Bottom half of a six-rotor toy drone's hull. Heights from the floor; x runs out along each of six arms, 60° apart; X, Y from the centre, X along the first arm.
- Upper shell: seam 52; half-widths 22.8 at x 63, 16.4 at 88, 11.6 at 126; pod radius 17 at x 160. Its rim covers the outer 0.34.
- Hull screws 1.7: x 72 and 138.5, heads at 50.5.
- Pods: holder spigots 2.6, radius 12.1, at 0° and ±120°, shoulders at 42.3; gear 19.3 across; pinion 4, 11 inboard; cap radius 14.7, rim 41.5.
- Lens 28 x 8.6, x 115, flange 40.8, 1.05 thick, with a light strip 0.8 thick on it; screw x 97.5, holes 1.6 at 131.6.
- Belly 31. Door opening: X −34 to 36.4, Y −4.8 to 26.8; door 31.1 wide, its latch hooks 0.8 over the edge at X −34.
- Tray screws: ±22, −8.4/30.4, height 36.6.
- Switch screws: ±7.5, 36, height 36.4; lever 3 x 3, travel 3.
- Camera screws: ±9.5, −28; plug −5, −18.
- Skids: screws ±24.5, ±43; pegs 2.4 at ±30, ±43.
- Four leads per arm. Light; survives crashes. 50,000 a year.

So many neighbours hang on this piece that one moulding should place them all. PP at 0.8 mm is light and bends in a crash instead of cracking.

The mould parts at the seam. The wall's inner half goes on upward as a lip 0.8 high, with 0.06 of play to the upper rim. Tabs 2.6 high with 20° ramps stand on the ribs, so the thin edges find each other along the arms. Round the pod ends they may not: if the lower shell shrinks only 0.1% less than the upper, its lip stands 177 x 0.001 = 0.18 farther out there, 0.12 more than the play. Before the mould is cut, the lip must be left off round the outer half of each pod, beyond x 160, where the shells can simply butt.

Screw heads sit at 50.5, deep inside the hull, so each hull screw gets a 3.7 mm well from below, wide enough for head and driver. Three ribs cross each arm, at x 64, 91 and 116, notched for the leads.

Each pod has a ledge at 41.5 with a 20 mm opening for the gear, a smaller one for the pinion and three 2.7 mm spigot holes. A pocket with a 1.5 mm peg takes each lens. Tray, switch, camera and skids screw into bosses on the flat belly.

The part in build123d (millimetres):

```python
"""Lower shell."""

import functools
import math
from build123d import *

ARMS = 6
ARM_STEP = 360 / ARMS
ARM_R = 160  # centre to each shaft
DRAFT = 0.7
SEAM = 52
WALL = 0.8  # polypropylene, which bends in a crash
RIB = 0.8
CROTCH_R = 62  # the seam between two arms
POD_R = 17
OUTLINE = [(57, 26.8, 24), (63, 22.8, 46), (72, 19.8, 64), (88, 16.4, 85), (108, 13.4, 107), (126, 11.6, 126), (138, 11.7, 138), (149, 14.9, 148)]  # seam x, y, and x where that section meets the ridge
POD_OUTLINE = [(90, -4.5), (60, -0.5), (30, 1.5), (0, 2.5)]  # angle round the pod, and where that section meets the ridge
CROWN = [(0, 23), (35, 21.8), (60, 19.2), (85, 15), (110, 11.5), (135, 10), (150, 10.5), (ARM_R, 11)]  # radius, height over the seam
KEEL = [(0, 24.5), (35, 24.5), (60, 22.5), (85, 18.5), (110, 15), (135, 13.5), (150, 14.5), (ARM_R, 15.5)]  # radius, depth under the seam
FULLNESS = [(0, 3.7), (60, 3.1), (90, 2.8), (125, 2.7), (ARM_R, 2.3)]  # of the upper sections along the ridge: 2 is an ellipse
KEEL_FULLNESS = 3
HULL_DRAFT, STATIONS = 1.5, 40
BELLY = 31
FLOOR = BELLY + WALL
VENT_X = 83
VENT_W = 1.2
RIB_X = [64, 91, 116]
HULL_SCREW_X = [72, 138.5]
HULL_SCREW_SEAT = SEAM - 1.5
LIP_H = 0.8
LIP_LEAN = 0.06
TAB_H = 2.6
TAB_RAMP = 20
BIG_PILOT = 1.3
BIG_CLEAR = 1.9
BIG_BOSS = 3.7
BIG_WELL = 3.7
SMALL_PILOT = 1.1
SMALL_BOSS = 3.4
MODULE = 0.35
PINION_TEETH = 9
GEAR_TEETH = 54
MOTOR_X = -MODULE * (PINION_TEETH + GEAR_TEETH) / 2
HOLDER_POST_R, HOLDER_POST_ANGLES, SPIGOT_D = 12.1, (0, 120, -120), 2.6
LEDGE_Z, GEAR_OPENING_R = 41.5, 10
CAP_R = 14.7
SKID_Y = 43
SKID_SCREW_X = 24.5
SKID_PEG_X = 30
SKID_PEG_D = 2.4
LENS_X = 115
LENS_L = 28
LENS_W = 8.6
LENS_SEAT = 40.8
LENS_WALL = 1.05
LIGHT_SCREW_X, LIGHT_PEG_X, LIGHT_PEG_D = 97.5, 131.6, 1.5
STRIP_T = 0.8
STRIP_Z = LENS_SEAT + LENS_WALL
BAY_Y = 11
BAY_W = 31.6
BAY_X = (-35.4, 36.4)
DOOR_END = -34
TRAY_EAR_Z = 36.6
TRAY_SCREWS = [(x, BAY_Y + y) for x in (-22, 22) for y in (-BAY_W / 2 - 3.6, BAY_W / 2 + 3.6)]
SWITCH_Y, SWITCH_Z, SWITCH_HOLES, SWITCH_TRAVEL, SWITCH_LEVER = 36, 36.4, 15, 3, 3
CAMERA_SCREWS = [(-9.5, -28), (9.5, -28)]
CAMERA_LEAD_AT = (-5, -18)


def polar(r, angle):
    return r * math.cos(math.radians(angle)), r * math.sin(math.radians(angle))


def slope(angle):
    return math.tan(math.radians(angle))


def post(d, z0, z1, draft=DRAFT, mode=Mode.ADD):
    """A round boss or hole at the current places: d across at z0, narrowing toward z1."""
    far = d - 2 * abs(z1 - z0) * slope(draft)
    low, high = (d, far) if z1 > z0 else (far, d)
    with Locations((0, 0, (z0 + z1) / 2)):
        if draft:
            Cone(low / 2, high / 2, abs(z1 - z0), mode=mode)
        else:
            Cylinder(d / 2, abs(z1 - z0), mode=mode)


def pad(xs, ys, z0, z1, r=0, draft=DRAFT, mode=Mode.ADD):
    """A rectangular rib or pocket between xs and ys at z0, narrowing toward z1, with corners of radius r."""
    with BuildSketch(Plane.XY.offset(z0), mode=Mode.PRIVATE) as plan:
        with Locations((sum(xs) / 2, sum(ys) / 2)):
            if r:
                RectangleRounded(abs(xs[1] - xs[0]), abs(ys[1] - ys[0]), r)
            else:
                Rectangle(abs(xs[1] - xs[0]), abs(ys[1] - ys[0]))
    extrude(plan.sketch, amount=z1 - z0, taper=draft, mode=mode)


def pocket(xs, ys, z0, z1, r=0, draft=0):
    pad(xs, ys, z0, z1, r, draft, Mode.SUBTRACT)


def about(middle, width):
    return middle - width / 2, middle + width / 2


def on_arms(part):
    return [Rot(0, 0, ARM_STEP * k) * part for k in range(ARMS)]


def level(rows, r):
    """The height of a smooth curve through rows (radius, height), level at both ends."""
    if r >= rows[-1][0]:
        return rows[-1][1]
    k = max((i for i, row in enumerate(rows) if row[0] <= r), default=0)
    rate = lambda i: (rows[i + 1][1] - rows[i - 1][1]) / (rows[i + 1][0] - rows[i - 1][0]) if 0 < i < len(rows) - 1 else 0
    step = rows[k + 1][0] - rows[k][0]
    t = (r - rows[k][0]) / step
    return (1 - t) ** 2 * ((1 + 2 * t) * rows[k][1] + t * step * rate(k)) + t * t * ((3 - 2 * t) * rows[k + 1][1] - (1 - t) * step * rate(k + 1))


def skin_point(row, angle, side):
    """A point of the section from the seam (angle 0) to the ridge (90), over the seam (side 1) or under it."""
    x, y, ridge = row
    n = level(FULLNESS, ridge) if side > 0 else KEEL_FULLNESS
    across, up = (abs(v) for v in polar(1, angle))
    size = (across ** n + up ** n) ** (-1 / n)
    across, up = across * size * (1 - slope(HULL_DRAFT) * up * size), up * size
    x, y = ridge + (x - ridge) * across, y * across
    return Vector(x, y, SEAM + side * up * level(CROWN if side > 0 else KEEL, math.hypot(x, y)))


@functools.cache
def flank_section(i, side, inset):
    """The skin, moved in by inset, from the seam to the ridge at station i of half an arm: from the crotch round the pod."""
    rows = [(*polar(CROTCH_R, ARM_STEP / 2), 0), *OUTLINE, *[(ARM_R + polar(POD_R, a)[0], polar(POD_R, a)[1], ARM_R + ridge) for a, ridge in POD_OUTLINE]]
    guide = Edge.make_spline(rows, [(*polar(5.2, -ARM_STEP), 25), (0, -POD_R * math.pi / 6, 0.8)], parameters=list(range(len(rows))), scale=False)
    valley, angles, points = Vector(*polar(1, ARM_STEP / 2), 0), range(0, 91, 6), []
    row, before, after = (tuple(guide @ min(max(i / STATIONS + d, 0), 1)) for d in (0, -0.001, 0.001))
    for a in angles:
        along = skin_point(after, a, side) - skin_point(before, a, side)
        over = skin_point(row, min(a + 0.1, 90), side) - skin_point(row, max(a - 0.1, 0), side)
        out = along.cross(over).normalized() * -side if (i, a) != (STATIONS, 90) else Vector(0, 0, side)
        out = Vector(out.X, 0 if a == 90 or i == STATIONS else out.Y, 0 if a == 0 else out.Z)
        if i == 0:
            out = valley * (out.dot(valley) if a < 90 else 0) + Vector(0, 0, out.Z)
        points.append(skin_point(row, a, side) - out.normalized() * inset)
    return Wire([Edge.make_spline(points, parameters=list(angles))])


def flank(side, inset):
    return Shell.make_loft([flank_section(i, side, inset) for i in range(STATIONS + 1)]).face()


def all_round(half):
    return [*on_arms(half), *on_arms(half.mirror(Plane.XZ))]


def seam_edges(face):
    return [e for e in face.edges() if abs((e @ 0.5).Z - SEAM) < 0.001]


@functools.cache
def star(side, inset=0.0):
    """Half of the hull as one solid: half an arm, mirrored and repeated."""
    skin = all_round(flank(side, inset))
    return Solid(Shell([*skin, Face(Wire([e for f in skin for e in seam_edges(f)]))])).fix()


def seam_plate(side, insets, heights):
    """A slab with the seam's outline, moved in by the first inset at its foot and by the second at its top."""
    edges = [Pos(0, 0, z - SEAM) * seam_edges(flank(side, inset))[0] for inset, z in zip(insets, heights)]
    walls = all_round(Face.make_surface_from_curves(*edges))
    ends = [Face(Wire([e for f in walls for e in f.edges() if abs((e @ 0.5).Z - z) < 0.001])) for z in heights]
    return Solid(Shell([*walls, *ends])).fix()


@functools.cache
def lower_body(inset=0.0):
    """Star with a flat belly and a recess for each pod cap."""
    with BuildPart() as recess:
        with BuildSketch(Plane.XY.offset(LEDGE_Z + inset)):
            with Locations((ARM_R, 0)):
                Circle(CAP_R + 0.3 + inset)
            with Locations((ARM_R - 9.5 - inset, 0)):
                Rectangle(30, 40, align=(Align.MIN, Align.CENTER))
        extrude(amount=-8, taper=-DRAFT)
    with BuildPart() as whole:
        add(star(-1, inset))
        split(bisect_by=Plane.XY.offset(BELLY + inset))
        add(on_arms(recess.part), mode=Mode.SUBTRACT)
    return whole.part


def holder_posts(x=0):
    """The first stands outboard, and its screw ties the shells together."""
    return [(x + polar(HOLDER_POST_R, a)[0], polar(HOLDER_POST_R, a)[1]) for a in HOLDER_POST_ANGLES]


def half_width(x):
    """Of an arm at the seam."""
    return level([row[:2] for row in OUTLINE], x)


def tab_reach(x):
    """How far out a tab at x may stand inside the upper shell."""
    taper = (half_width(x - 1) - half_width(x + 1)) / 2
    return half_width(x + RIB / 2) - (WALL + 0.15) * math.hypot(1, taper)


def skid_feet(x):
    return [(sx * x, sy * SKID_Y) for sx in (1, -1) for sy in (1, -1)]


SWITCH_SCREWS = [(x, SWITCH_Y) for x in about(0, SWITCH_HOLES)]
HOLDER_POSTS = holder_posts()

with BuildPart() as inside:
    for x in RIB_X:  # a rib with a notch for the leads
        w, keel = half_width(x) - 2.6, SEAM - level(KEEL, x)
        pad(about(x, RIB), about(0, 2 * w + 6), SEAM, BELLY, draft=-0.5)
        with BuildSketch(Plane.YZ.offset(x)):
            Polygon((-w, SEAM + 1), (-w + 1.6, keel + 9), (-w / 2, keel + 3.6), (w / 2, keel + 3.6), (w - 1.6, keel + 9), (w, SEAM + 1), align=None)
        extrude(amount=2, both=True, mode=Mode.SUBTRACT)
    pocket(about(LENS_X, LENS_L), about(0, LENS_W + 0.3 + RIB), LENS_SEAT - 1, SEAM)
    with Locations(*[(x, 0) for x in HULL_SCREW_X]):
        post(BIG_WELL + 2 * WALL, SEAM, BELLY - 1, -0.6)
    pad(about(LENS_X, LENS_L + 0.3 + 2 * RIB), about(0, LENS_W + 0.3 + 2 * RIB), LENS_SEAT, BELLY, LENS_W / 2 + RIB - 0.15, -DRAFT)
    with Locations((LIGHT_SCREW_X, 0), (LIGHT_PEG_X, 0)):
        post(SMALL_BOSS + 0.4, LENS_SEAT, BELLY, -DRAFT)
    with Locations((LIGHT_PEG_X, 0)):
        post(LIGHT_PEG_D, LENS_SEAT, STRIP_Z + STRIP_T + 0.6, 0)
with BuildPart() as tabs:  # the ribs stand higher than the lip, and their ramps lead the upper shell onto it
    for x in RIB_X:
        root, foot = half_width(x) - 2.55, tab_reach(x) + (LIP_H + 0.1) * slope(TAB_RAMP)
        with BuildSketch(Plane.YZ.offset(x)):
            Polygon((root, SEAM), (foot, SEAM), (foot - TAB_H * slope(TAB_RAMP), SEAM + TAB_H), (root + 0.05, SEAM + TAB_H), align=None)
            mirror(about=Plane.YZ)
        extrude(amount=RIB / 2 - 0.02, both=True)
with BuildPart() as openings:
    with Locations(*[(x, 0) for x in HULL_SCREW_X]):
        post(BIG_WELL, HULL_SCREW_SEAT, BELLY - 1, -0.6)
        post(BIG_CLEAR, HULL_SCREW_SEAT - 1, SEAM + 1, 0)
    pad(about(LENS_X, LENS_L + 0.3), about(0, LENS_W + 0.3), LENS_SEAT + 0.5, BELLY, LENS_W / 2 - 0.15, -DRAFT)
    with Locations((LIGHT_SCREW_X, 0)):
        post(SMALL_PILOT, LENS_SEAT - 4, LENS_SEAT + 1, 0)
    for k in (-1, 0, 1):
        pad(about(VENT_X + k * 3, VENT_W), about(0, 11), BELLY, BELLY + 6, draft=0)
    with Locations((ARM_R, 0)):
        post(2 * GEAR_OPENING_R, LEDGE_Z - 1, LEDGE_Z + 2, 0)
        with Locations((MOTOR_X, 0)):
            post(5.4, LEDGE_Z - 0.01, LEDGE_Z + 2, 0)
        with Locations(*HOLDER_POSTS):
            post(SPIGOT_D + 0.1, LEDGE_Z - 1, LEDGE_Z + 2, 0)
with BuildPart() as bosses:
    with Locations(*TRAY_SCREWS):
        post(SMALL_BOSS, TRAY_EAR_Z, FLOOR - 0.3, -DRAFT)
    with Locations(*SWITCH_SCREWS):
        post(BIG_BOSS, SWITCH_Z, FLOOR - 0.3, -DRAFT)
    with Locations(*CAMERA_SCREWS, *skid_feet(SKID_SCREW_X)):
        post(BIG_BOSS, BELLY + 6, FLOOR - 0.3, -DRAFT)
    with Locations(*skid_feet(SKID_PEG_X)):
        post(SKID_PEG_D + 0.1 + 2 * WALL, BELLY + 3.4, FLOOR - 0.3, -DRAFT)
with BuildPart() as holes:
    pad((DOOR_END, BAY_X[1]), about(BAY_Y, BAY_W), BELLY - 1, FLOOR + 1, 1, 0)
    pad(about(0, SWITCH_LEVER + SWITCH_TRAVEL + 1), about(SWITCH_Y, SWITCH_LEVER + 1), BELLY - 1, FLOOR + 1, 0.5, 0)
    pad(about(CAMERA_LEAD_AT[0], 7), about(CAMERA_LEAD_AT[1], 5.4), BELLY - 1, FLOOR + 1, 1, 0)  # passes the camera's plug
    with Locations(*TRAY_SCREWS):
        post(SMALL_PILOT, FLOOR - 0.1, TRAY_EAR_Z + 1, 0)
    with Locations(*SWITCH_SCREWS):
        post(BIG_PILOT, FLOOR - 0.1, SWITCH_Z + 1, 0)
    with Locations(*CAMERA_SCREWS, *skid_feet(SKID_SCREW_X)):
        post(BIG_PILOT, BELLY - 1, BELLY + 5.1, 0)
    with Locations(*skid_feet(SKID_PEG_X)):
        post(SKID_PEG_D + 0.1, BELLY - 1, BELLY + 2.5, 0)
with BuildPart() as room:
    add([lower_body(WALL), seam_plate(-1, (WALL, WALL - 0.02), (SEAM, SEAM + LIP_H + 0.2))])
    add([*on_arms(inside.part), bosses.part], mode=Mode.SUBTRACT)
with BuildPart() as shell:
    add([lower_body(), seam_plate(-1, (WALL / 2, WALL / 2 + LIP_LEAN), (SEAM, SEAM + LIP_H))])  # the inner half of the wall stands past the seam as a lip
    add(room.part, mode=Mode.SUBTRACT)
    add(on_arms(tabs.part))
    add([*on_arms(openings.part), holes.part], mode=Mode.SUBTRACT)

result = shell.part
```
